We need the upper housing of a small servo. It covers the gears, holds their upper ends and carries the servo on its machine. Datum: the joint face, x from the body's middle, z up.

- Body 40 x 20 in plan. The machine's plate lies under z 1.7, with M4 screws at x ±24, y ±5.
- Output shaft, 6 mm, at x -9.4, tip at z 17.6. The horn takes its last 4 mm. Ball bearing 6 x 13 x 3.5, lower face at z 8.5.
- Two bushes, 4.02 across and 2.4 long with flanges 5 x 0.3, at x 1.5 and 10.5; thrust faces at z 8.5.
- Output wheel: radius 8.56.
- The middle case's lip, 37.56 x 17.56 x 2.2 high, aligns the shafts; a 0.5 mm rubber ring lies round it.
- Four M2 screws at x -17.2 and 17.5, y ±7.6, reach z 5.5.

Stall is 4.41 N m, with 520 N on the bearing and up to 450 N on a bush. Splashes; 5,000 a year.

Alignment decides the process. The lip's room, the bearing seat and both bush holes are milled from 6061-T6 in one set-up, so they share one reference.

The room is 17.6 mm wide, which leaves 0.02 mm a side on the lip and 0.24 mm beside the output wheel. Its ceiling is at 8.8 mm, so a 0.3 mm flange puts each thrust face at 8.5. The bearing seat is 12.99 mm, a light press. A relief 11 mm across keeps the shoulder off the inner ring.

Above the bearing I want an O-ring of 0.8 mm cord. Its groove ends at 13.1 mm, higher than the 12.6 mm top, so a 1 mm boss closes over it and still leaves the horn its 4 mm.

The tabs are 2.2 mm thick and span 54 mm, with 4.4 mm holes slotted to the ends. The stall torque alone puts 4.41 / 0.048 = 92 N on each end. The M2 threads are 6.2 mm deep for the screws' 5.5 mm. A step of 0.6 x 0.4 mm squeezes the rubber ring by 20%.

The model, in FreeCAD:

```python
"""Top case. The origin lies in the joint face."""

import math
import FreeCAD as App
import Part
from FreeCAD import Vector

BODY_L, BODY_W = 40, 20
TOP_H = 12.6
NEAR_R, FAR_BEVEL, FAR_R = 4, 2, 2.5  # corners at the -x end; at the +x end under and over the tabs
TOP_CHAMFER = 1.5
BOSS_D, BOSS_H, BOSS_CHAMFER, SHAFT_HOLE_D = 14, 1, 0.6, 6.3
TAB_SPAN, TAB_T, TAB_RISE, TAB_R, TAB_CHAMFER = 54, 2.2, 1.7, 1.5, 0.3
TAB_PLAIN_L, RUN_OUT_R = 42.4, 0.8  # between the tabs' chamfers, which run out in a cone
BLEND_R = 0.3  # at the roots of tabs and boss
MOUNT_PITCH_X, MOUNT_PITCH_Y, MOUNT_D, MOUNT_SLOT_W = 48, 10, 4.4, 2.6  # standard servo mounting, 48 x 10
SCREW_NEAR_X, SCREW_FAR_X, SCREW_Y = -17.2, 17.5, 7.6
OUTPUT_X = -9.4
CASE_SCREWS = [(x, y) for x in (SCREW_NEAR_X, SCREW_FAR_X) for y in (-SCREW_Y, SCREW_Y)]
WALL, ROOM_R, SCREW_LAND = 1.2, 3.6, 2.05  # the gear room: wall, corner radius, distance from the screws
SEAL_GROOVE_W = 0.6
SEAL_GROOVE_DEPTH = 0.4
CASE_THREAD = 2
CASE_TAP_D, CASE_THREAD_DEPTH, CASE_DRILL_DEPTH = 1.6, 6.2, 7.6
LEAD_IN, SMALL_LEAD_IN = 0.3, 0.2  # chamfers at the bearing seat, and at the bush holes
STAGE_3_CENTRES = 9
STAGE_4_CENTRES = 10.9
BUSH_D = 4
BUSH_L = 2.4
REAMER_RUN = 0.5
CENTRE_X = OUTPUT_X + STAGE_4_CENTRES
REAR_X = CENTRE_X + STAGE_3_CENTRES
BEARING_D = 13
SEAT_PRESS = 0.01
UPPER_SEAT_DEPTH, RING_RELIEF_D, RING_RELIEF_DEPTH = 3.2, 11, 0.2  # the seats' shoulders touch the outer rings only
SHAFT_SEAL_GROOVE_D = 7.4
SHAFT_SEAL_GROOVE_W = 0.9
GEAR_ROOM_DEPTH = 8.8


def rounded(corners, z=0):
    """A flat outline at height z from its corners (x, y, radius), counter-clockwise."""
    points = [Vector(x, y, z) for x, y, _ in corners]
    starts, ends, arcs = [], [], []
    for i, (_, _, radius) in enumerate(corners):
        corner = points[i]
        if radius > 0:
            back = (points[i - 1] - corner).normalize()
            ahead = (points[(i + 1) % len(points)] - corner).normalize()
            half = back.getAngle(ahead) / 2
            start = corner + back * (radius / math.tan(half))
            end = corner + ahead * (radius / math.tan(half))
            middle = corner + (back + ahead).normalize() * (radius / math.sin(half) - radius)
            arcs.append(Part.Arc(start, middle, end).toShape())
        else:
            start = end = corner
            arcs.append(None)
        starts.append(start)
        ends.append(end)
    edges = []
    for i, arc in enumerate(arcs):
        edges.append(Part.LineSegment(ends[i - 1], starts[i]).toShape())
        if arc:
            edges.append(arc)
    return Part.Face(Part.Wire(edges))


def both_sides(half):
    """The corners on the -y side, from -x to +x, and their mirror images."""
    return half + [(x, -y, radius) for x, y, radius in reversed(half)]


def body_plan():
    """The case under the tabs: round corners at the -x end, bevels at the +x end."""
    x, y = BODY_L / 2, BODY_W / 2
    return both_sides([(-x, -y, NEAR_R), (x - FAR_BEVEL, -y, 0), (x, FAR_BEVEL - y, 0)])


def head_plan():
    """The case over the tabs."""
    return both_sides([(-BODY_L / 2, -BODY_W / 2, NEAR_R), (BODY_L / 2, -BODY_W / 2, FAR_R)])


def room_plan(inset=0):
    """The sealed room, which passes inside the four case screws."""
    x, y = BODY_L / 2 - WALL - inset, BODY_W / 2 - WALL - inset
    near, far = (abs(screw) + SCREW_Y - (SCREW_LAND + inset) * math.sqrt(2) for screw in (SCREW_NEAR_X, SCREW_FAR_X))
    r = ROOM_R - inset
    return both_sides([(-x, x - near, r), (y - near, -y, r), (far - y, -y, r), (x, x - far, r)])


def tab_plan():
    return both_sides([(-TAB_SPAN / 2, -BODY_W / 2, TAB_R), (TAB_SPAN / 2, -BODY_W / 2, TAB_R)])


def mount_slot(x, y, z=0):
    """A mounting hole at (x, y) with its slot, open to the end of the tab."""
    side = math.copysign(1, x)
    neck = x + side * math.sqrt((MOUNT_D / 2) ** 2 - (MOUNT_SLOT_W / 2) ** 2)
    outside = x + side * (TAB_SPAN - MOUNT_PITCH_X)
    low, high = y - MOUNT_SLOT_W / 2, y + MOUNT_SLOT_W / 2
    hole = Part.Arc(Vector(neck, low, z), Vector(x - side * MOUNT_D / 2, y, z), Vector(neck, high, z))
    slot = Part.makePolygon([
        Vector(neck, high, z), Vector(outside, high, z), Vector(outside, low, z), Vector(neck, low, z),
    ])
    return Part.Face(Part.Wire([hole.toShape()] + slot.Edges))


def edges_at(shape, z):
    """The edges centred at height z."""
    return [e for e in shape.Edges if abs(e.CenterOfMass.z - z) < 1e-4]


def seat(x, radius, lead_in, depth):
    """A round seat going up from the gear room's ceiling, with a 45 degree lead-in."""
    lead = Part.makeCone(radius + lead_in, radius, lead_in, Vector(x, 0, GEAR_ROOM_DEPTH))
    bore = Part.makeCylinder(radius, depth - lead_in, Vector(x, 0, GEAR_ROOM_DEPTH + lead_in))
    return lead.fuse(bore)


tab_top, seat_top = TAB_RISE + TAB_T, GEAR_ROOM_DEPTH + UPPER_SEAT_DEPTH

# body over the tabs, blended into a plate that is then trimmed to the body's width
case = Part.makeBox(TAB_PLAIN_L, 2 * BODY_W, TAB_T, Vector(-TAB_PLAIN_L / 2, -BODY_W, TAB_RISE))
case = case.fuse(rounded(head_plan(), tab_top).extrude(Vector(0, 0, TOP_H - tab_top))).removeSplitter()
root = [
    e for e in edges_at(case, tab_top)
    if abs(e.CenterOfMass.x) < BODY_L / 2 + 0.01 and abs(e.CenterOfMass.y) < BODY_W / 2 + 0.01
]
case = case.makeFillet(BLEND_R, root)
trim = Part.makeBox(TAB_PLAIN_L, BODY_W, TOP_H, Vector(-TAB_PLAIN_L / 2, -BODY_W / 2, 0))
case = case.common(trim).removeSplitter()
case = case.makeChamfer(TOP_CHAMFER, edges_at(case, TOP_H))
boss_base = Vector(OUTPUT_X, 0, TOP_H)
case = case.fuse(Part.makeCylinder(BOSS_D / 2, BOSS_H, boss_base)).removeSplitter()
root = [e for e in edges_at(case, TOP_H) if e.CenterOfMass.distanceToPoint(boss_base) < BOSS_D / 2 + 0.01]
case = case.makeFillet(BLEND_R, root)
case = case.makeChamfer(BOSS_CHAMFER, edges_at(case, TOP_H + BOSS_H))

# tabs, with their edges broken up to the body, and the body under them
tabs = rounded(tab_plan(), TAB_RISE).extrude(Vector(0, 0, TAB_T))
for x in (-MOUNT_PITCH_X / 2, MOUNT_PITCH_X / 2):
    for y in (-MOUNT_PITCH_Y / 2, MOUNT_PITCH_Y / 2):
        tabs = tabs.cut(mount_slot(x, y, TAB_RISE).extrude(Vector(0, 0, TAB_T)))
tabs = tabs.makeChamfer(TAB_CHAMFER, edges_at(tabs, TAB_RISE) + edges_at(tabs, tab_top))
case = case.fuse(tabs).removeSplitter()
run_out_y = BODY_W / 2 + RUN_OUT_R - TAB_CHAMFER
for z, inward in ((TAB_RISE, Vector(0, 0, 1)), (tab_top, Vector(0, 0, -1))):
    cones = [
        Part.makeCone(RUN_OUT_R, 0, RUN_OUT_R, Vector(x, y, z), inward)
        for x in (-TAB_PLAIN_L / 2, TAB_PLAIN_L / 2)
        for y in (-run_out_y, run_out_y)
    ]
    case = case.cut(cones).removeSplitter()
case = case.fuse(rounded(body_plan()).extrude(Vector(0, 0, TAB_RISE))).removeSplitter()

# gear room and the step for the case seal
case = case.cut(rounded(room_plan()).extrude(Vector(0, 0, GEAR_ROOM_DEPTH)))
case = case.cut(rounded(room_plan(-SEAL_GROOVE_W)).extrude(Vector(0, 0, SEAL_GROOVE_DEPTH)))

# seats of the upper bearing, the shaft's O-ring and the two pin bushes
case = case.cut(seat(OUTPUT_X, (BEARING_D - SEAT_PRESS) / 2, LEAD_IN + SEAT_PRESS / 2, UPPER_SEAT_DEPTH))
for x in (CENTRE_X, REAR_X):
    case = case.cut(seat(x, BUSH_D / 2, SMALL_LEAD_IN, BUSH_L + REAMER_RUN))
shoulder = Vector(OUTPUT_X, 0, seat_top)
case = case.cut(Part.makeCylinder(RING_RELIEF_D / 2, RING_RELIEF_DEPTH, shoulder))
case = case.cut(Part.makeCylinder(SHAFT_SEAL_GROOVE_D / 2, RING_RELIEF_DEPTH + SHAFT_SEAL_GROOVE_W, shoulder))
case = case.cut(Part.makeCylinder(SHAFT_HOLE_D / 2, TOP_H, shoulder))

# threads of the case screws
for x, y in CASE_SCREWS:
    case = case.cut(Part.makeCylinder(CASE_THREAD / 2, CASE_THREAD_DEPTH, Vector(x, y, 0)))
    case = case.cut(Part.makeCylinder(CASE_TAP_D / 2, CASE_DRILL_DEPTH, Vector(x, y, 0)))

result = case.removeSplitter()
Part.show(result)
```
